One hundred of these a year will each carry a robot finger and its two base drives. The knuckle's axis is the datum. Fingers stand 27 mm apart, and belts and pulleys need about 3.8 mm on each flank. Inside go two flat motors, 21.2 mm across and 10.4 mm long, and two gears, 20 mm across and 13.4 mm long, with outputs on opposite flanks. At the knuckle, two facing bevel gears, 10 mm across, turn in bearings of 6 x 10 x 2.5 mm whose inner faces are 13.6 mm apart. The palm's plate lies 17 mm to the palm side, with M2 screws 6.5 mm either side of centre, 52 and 64 mm behind the datum. A 20 x 44 mm board with two M1.6 screws, 11 mm apart, sits on the back. Over each gear's output lies a potentiometer 1.9 mm thick, within the flank, and each flank takes the 2 mm stud of a belt's tension roller. On thumbs, an M2 screw in one flank or the other, 7 mm to the palm side and 58 mm behind the datum, holds the shell. The fingertip, 105 mm ahead, pushes with 10 N.

The room for belts leaves a body 18.6 mm wide. Both motors therefore share one through bore, back to back, and stand out about 1 mm on each side. The two gears sit side by side in bores that open to opposite flanks, each against a 3.1 mm shoulder. At 21.8 mm between centres they keep 1.8 mm of wall.

Such thin walls between accurate bores call for 7075-T6, milled from both sides. The front is then slotted to a fork with arms 2.5 mm thick, exactly a bearing's width. A 10 mm bevel passes through its own bearing seat, so the fork can stay in one piece.

M2 set screws hold motors and gears, which can come out again. A tip pushed backward levers about the rear edge and loads each front palm screw with about 47 N.

CAD program (CadQuery, mm):

```python
"""Finger base. Holds two motors back to back, two gears, and the differential in its fork."""

import math
import cadquery as cq

PITCH = {1.6: 0.35, 2: 0.4, 2.5: 0.45, 3: 0.5, 4: 0.7, 5: 0.8, 6: 1, 8: 1.25, 10: 1.5, 12: 1, 20: 1.5}  # the last two are fine threads
FINGER_MOTOR, FINGER_GEAR = (21.2, 10.4), (20, 13.4)
BASE_HALF, BASE_PALM, BASE_BACK, BASE_END = 9.3, -17, 20.5, -69
GEAR_AT = {1: (9.6, -22.6), -1: (-5.2, -38.6)}
MOTORS_AT = (8.5, -55.9)
FORK_HALF, FORK_FLOOR, FORK_R, FORK_BEARING = 6.8, -11, 6, (6, 10, 2.5)  # MR106; the input bevel goes in through its seat
BELT_MODULE = 0.4
BELT_THICK = 0.4
CORD_OVER = 0.15
OUTPUT_TEETH = 30
BEVEL_PULLEY_TEETH = 33
ROLLER_R = 2


class Holes:
    """Holes of one kind. Each place lies on the work with its z pointing out."""

    def __init__(self, at, d, depth, tap=0, spot=()):
        self.at = at
        self.d = d
        self.depth = depth
        self.tap = tap  # depth of the thread
        self.spot = spot  # diameter and height of the counterbore above the place


def tapped(at, d, depth):
    return Holes(at, d, depth + 2 * PITCH[d], tap=depth)


def facing(point, way):
    return cq.Location(cq.Plane(origin=point, normal=way))


def shifted(places, by):
    return [at * cq.Location((0, 0, by)) for at in places]


def drill(body, *kinds):
    """Cuts the holes into the body."""
    for h in kinds:
        r, core = h.d / 2, (h.d - PITCH[h.d]) / 2 if h.tap else h.d / 2
        top = [(0, h.spot[1]), (h.spot[0] / 2, h.spot[1]), (h.spot[0] / 2, 0)] if h.spot else [(0, 0.3), (r, 0.3)]
        wall = [(r, 0)]
        wall += [(r, -h.tap), (core, -h.tap)] if h.tap else []
        tool = (
            cq.Workplane("XZ")
            .polyline([*top, *wall, (core, -h.depth), (0, -h.depth - 0.6 * core)])
            .close()
            .revolve(360, (0, 0, 0), (0, 1, 0))
        )
        for at in h.at:
            body = body.cut(cq.Workplane(obj=tool.val().moved(at)))
    return body


def post(x, at, d, length):
    """A cylinder along the finger's x axis that starts at x."""
    return cq.Workplane("YZ", origin=(x, 0, 0)).center(*at).circle(d / 2).extrude(length)


def tip_r(teeth):
    """The belt's cord lies on the pitch circle, just over the teeth."""
    return BELT_MODULE * teeth / 2 - CORD_OVER


def roller_at(side):
    """The tension roller touches the back of the output belt near its middle."""
    y, z = GEAR_AT[side]
    off = ((tip_r(OUTPUT_TEETH) + tip_r(BEVEL_PULLEY_TEETH)) / 2 + BELT_THICK + ROLLER_R + 0.02) / math.hypot(y, z)
    share = 0.57
    return facing((side * BASE_HALF, share * y + z * off, share * z - y * off), (side, 0, 0))


GEAR_FACE = BASE_HALF - 2.1  # the potentiometer lies between the gear and its output pulley
BASE_SCREWS = [facing((x, BASE_PALM, z), (0, -1, 0)) for x in (-6.5, 6.5) for z in (-52, -64)]
BOARD_SEAT, BOARD_MIDDLE = BASE_BACK + 0.8, -39
BASE_BOARD_SCREWS = [facing((0, BOARD_SEAT, BOARD_MIDDLE + z), (0, 1, 0)) for z in (-5.5, 5.5)]
SET_SCREW_TIPS = [
    facing((3, GEAR_AT[1][0] - FINGER_GEAR[0] / 2, GEAR_AT[1][1]), (0, -1, 0)),
    facing((-4, GEAR_AT[-1][0] + FINGER_GEAR[0] / 2, GEAR_AT[-1][1]), (0, 1, 0)),
    *[facing((x, MOTORS_AT[0], MOTORS_AT[1] - FINGER_MOTOR[0] / 2), (0, 0, -1)) for x in (-5, 5)],
]


def thenar_screw(side):
    return facing((side * BASE_HALF, -7, -58), (side, 0, 0))


def finger_base_holes():
    return [
        tapped([thenar_screw(side) for side in (1, -1)], 2, 5),
        tapped(BASE_SCREWS, 2, 6),
        tapped(BASE_BOARD_SCREWS, 1.6, 3.8),
        Holes([roller_at(side) for side in (1, -1)], 2, 4),
        Holes(shifted(SET_SCREW_TIPS[:2], 4), 2, 5.8, tap=5, spot=(2.5, 13)),
        tapped(shifted(SET_SCREW_TIPS[2:], 2.5), 2, 3.5),
    ]


# y, z and the radius of each corner below the fork's round end
CORNERS = [
    (FORK_R, FORK_FLOOR, 4.2),
    (BASE_BACK, FORK_FLOOR, 9.5),
    (BASE_BACK, BOARD_MIDDLE + 12, 0),
    (BOARD_SEAT, BOARD_MIDDLE + 8, 0),
    (BOARD_SEAT, BOARD_MIDDLE - 8, 0),
    (BASE_BACK, BOARD_MIDDLE - 12, 0),
    (BASE_BACK, BASE_END, 9),
    (BASE_PALM, BASE_END, 1),
    (BASE_PALM, -30, 8),
    (-12.5, -15.5, 3),
    (-FORK_R, FORK_FLOOR, 4.2),
]

profile = (
    cq.Workplane("YZ", origin=(-BASE_HALF, 0, 0))
    .moveTo(-FORK_R, 0)
    .threePointArc((0, FORK_R), (FORK_R, 0))
)
for y, z, _ in CORNERS:
    profile = profile.lineTo(y, z)
part = profile.close().extrude(2 * BASE_HALF)

for y, z, radius in CORNERS:
    if radius:
        part = part.edges("|X").edges(cq.selectors.NearestToPointSelector((0, y, z))).fillet(radius)

# bearings, motors and gears
part = part.cut(post(-BASE_HALF, (0, 0), FORK_BEARING[1], 2 * BASE_HALF))
part = part.cut(post(-BASE_HALF, MOTORS_AT, FINGER_MOTOR[0], 2 * BASE_HALF))
for side, at in GEAR_AT.items():
    part = part.cut(post(-BASE_HALF, at, FINGER_GEAR[0] - 2, 2 * BASE_HALF))
    part = part.cut(post(side * (GEAR_FACE - FINGER_GEAR[1]), at, FINGER_GEAR[0], side * 2 * BASE_HALF))

# the fork's gap
part = part.cut(
    cq.Workplane("XY")
    .box(2 * FORK_HALF, BASE_BACK - BASE_PALM, FORK_R - FORK_FLOOR, centered=(True, False, False))
    .translate((0, BASE_PALM, FORK_FLOOR))
)

result = drill(part, *finger_base_holes())
```
